Two of these side members form the narrower jaw of a log grapple. Take the 25 mm pivot pin as datum, x outward and y up, in mm. A 35 mm cross tube passes through at (68, 18), with an 8 mm plate on edge below it reaching 48 from its axis. A 25 mm cylinder pin must be withdrawn sideways at (−29, 50), and an M8 screw at (27.6, 27.6) holds the pivot pin's keeper. The tip lies at (171, −450); a tie plate 100 wide backs it from (207, −424) to (257, −335). Logs bear on a hollow through (192, −320), (170, −195) and (95, −118). The inner face runs against the frame's shims, and the other jaw passes 15 mm outside that face. One tip may take 5.1 kN square to the line from the pivot. Make 600 a year.

This is a flat, curved beam with holes, so I cut it by laser from 8 mm S355, which welds readily to tube and tie plate. Eight millimetres leaves 7 mm for the other jaw to pass.

The back is drawn to follow the bending. It leaves 67 mm of depth near the tie plate and 99 mm halfway up, where 5.1 kN acts at arms of about 96 and 212 mm. Both sections then see about 83 MPa. The worst section lies higher, across the tube's hole, with 84 mm of plate below the hole and 9 mm above it. There the arm is about 439 mm and the stress about 210 MPa, counting the hole as empty. S355 yields at 355 MPa, so it holds. The edge is a chain of arcs, with a straight flat where the tie plate sits.

The tube's hole is 35.4 mm, for easy assembly before welding. The hole at the cylinder pin is 26 mm, so the pin slides through without bearing there. The pivot hole is finished to 25 mm in line with its partner after welding, and the screw hole is tapped then too.

The model, in CadQuery:

```python
"""Inner tine."""

from math import cos, radians, sin
import cadquery as cq

WELD_PLAY = 0.4  # cut holes round the pieces welded into them
PIN_HOLE = 25
CYLINDER_PIN = (-29, 50)
CROSS_TUBE = (68, 18)
PLATE_T = 8
INNER_TINE = dict(
    tip=[(171, -450), (163, -438)],
    belly=[(192, -320), (170, -195), (95, -118), (-40, -49)],
    heel=[(-63, -28), (-68, 2), (-57, 54), (-47, 72), (-27, 78)],
    back=[(12, 72), (50, 58), (130, 8), (226, -100), (267, -215), (257, -335)],
    flat=(207, -424),
)
ACCESS_D = 26  # the cylinder pins go in through these
TUBE_D = 35
KEEPER_L = 39
KEEPER_ANGLE = {1: 71, -1: 45}  # above the outward level, on the outer and the inner jaw
KEEPER_SCREW_D = 8


def polar(r, angle):
    return r * cos(radians(angle)), r * sin(radians(angle))


shape = INNER_TINE
side = -1

belly, heel, back = shape["belly"], shape["heel"], shape["back"]
plate = (
    cq.Workplane("XY")
    .moveTo(*back[5])
    .lineTo(*shape["flat"])
    .lineTo(*shape["tip"][0])
    .lineTo(*shape["tip"][1])
    .threePointArc(*belly[:2])
    .threePointArc(*belly[2:])
    .threePointArc(*heel[:2])
    .lineTo(*heel[2])
    .threePointArc(*heel[3:])
    .threePointArc(*back[:2])
    .threePointArc(*back[2:4])
    .threePointArc(*back[4:])
    .close()
    .extrude(PLATE_T)
)
plate = (
    plate.faces(">Z")
    .workplane(origin=(0, 0, PLATE_T))
    .pushPoints([(0, 0)])
    .hole(PIN_HOLE)
    .pushPoints([CYLINDER_PIN])
    .hole(ACCESS_D)
    .pushPoints([CROSS_TUBE])
    .hole(TUBE_D + WELD_PLAY)
    .pushPoints([polar(KEEPER_L, KEEPER_ANGLE[side])])
    .hole(KEEPER_SCREW_D)
)

result = plate
```
